This leg joins a driven wheel to the frame of a crop robot. All heights are from the wheel axle.

- At the bottom it is fixed for good to an aluminium drive housing, a round body of 80 mm diameter that lies across the robot on the axle line.
- The frame's underside is at 893 mm.
- A steel bracket wraps the leg from 513 mm up, with 50.6 mm between its faces. Two M8 bolts clamp it fore and aft at 553 and 875 mm, 12 mm inboard of the leg's middle.
- Two motor leads, 5 and 4 mm thick, rise inside along the middle. They leave toward the robot's centre at 833 mm, through a grommet for a 25 mm hole.
- The wheel, 207 mm in radius, stands 120 mm outboard. It carries 610 N and pushes with up to 340 N at the soil, fore or aft.
- Mud, rain and crop contact.
- 60 a year.

The leg is a bending beam and a cable duct, which points to box tube. The bracket takes a 50 mm square; I choose a 3 mm wall in 6061, which welds to the housing.

The worst section is at the lower bolt, 760 mm above the soil: 340 x 0.76 = 258 N m. With the bolt holes taken out of the front and rear walls, that gives about 40 MPa. The wheel's offset adds 610 x 0.12 = 73 N m sideways, or roughly 10 MPa.

The bottom is coped to the 80 mm housing, so the weld can run all round. Each bolt hole is opened to 12.2 mm in the front wall for a spacer sleeve, which lets the bolt be tightened without crushing the tube. The left-hand leg is the same part turned half round, so its sleeves go in through the rear wall. With the bolts 12 mm off centre, the leads pass beside the lower sleeve. The top ends at the frame's underside.

The part in CadQuery (millimetres):

```python
"""Front leg. Its origin is on the axle; turned half round, it is the left-hand one."""

import math
import cadquery as cq

CLEAR = {3: 3.4, 4: 4.5, 5: 5.5, 6: 6.6, 8: 9, 10: 11}  # clearance holes for metric screws, by thread size
SLEEVE_HOLE = 12.2  # for the 12 mm sleeves that keep M8 through bolts from crushing a tube
DECK = 1140  # top of the frame above the soil
BEAM = 40
UNDER = DECK - BEAM
LEG = 50
LEG_WALL = 3
LEG_R = 6
LEG_BOLT_X, LEG_BOLT_ZS = 12, (760, 1082)
LEG_CABLE_HOLE, LEG_CABLE_Z = 25, 1040  # the drive's plugs pass
TYRE_D = 414
AXLE_Z = TYRE_D / 2
HOUSING_D = 80


def sleeved_holes(body, width, wall, *places):
    """M8 through a tube along Y, at x and z; the front wall is opened up for the sleeve."""
    return (
        body.copyWorkplane(cq.Workplane("XZ", origin=(0, -width / 2, 0)))
        .pushPoints(places)
        .cboreHole(CLEAR[8], SLEEVE_HOLE, wall, depth=width)
    )


LEG_LOW = math.sqrt((HOUSING_D / 2) ** 2 - (LEG / 2) ** 2)  # where the leg's fishmouth ends, above the axle

leg = (
    cq.Workplane("XY", origin=(0, 0, LEG_LOW + 1))
    .rect(LEG, LEG)
    .extrude(UNDER - AXLE_Z - LEG_LOW - 1)
    .edges("|Z")
    .fillet(LEG_R)
    .faces("|Z")
    .shell(-LEG_WALL)
)
leg = leg.cut(cq.Workplane("YZ").circle(HOUSING_D / 2).extrude(LEG / 2 + 1, both=True))
leg = sleeved_holes(leg, LEG, LEG_WALL, *[(-LEG_BOLT_X, z - AXLE_Z) for z in LEG_BOLT_ZS])
leg = leg.cut(
    cq.Workplane("YZ", origin=(-LEG / 2, 0, LEG_CABLE_Z - AXLE_Z)).circle(LEG_CABLE_HOLE / 2).extrude(LEG_WALL)
)  # motor cable

result = leg
```
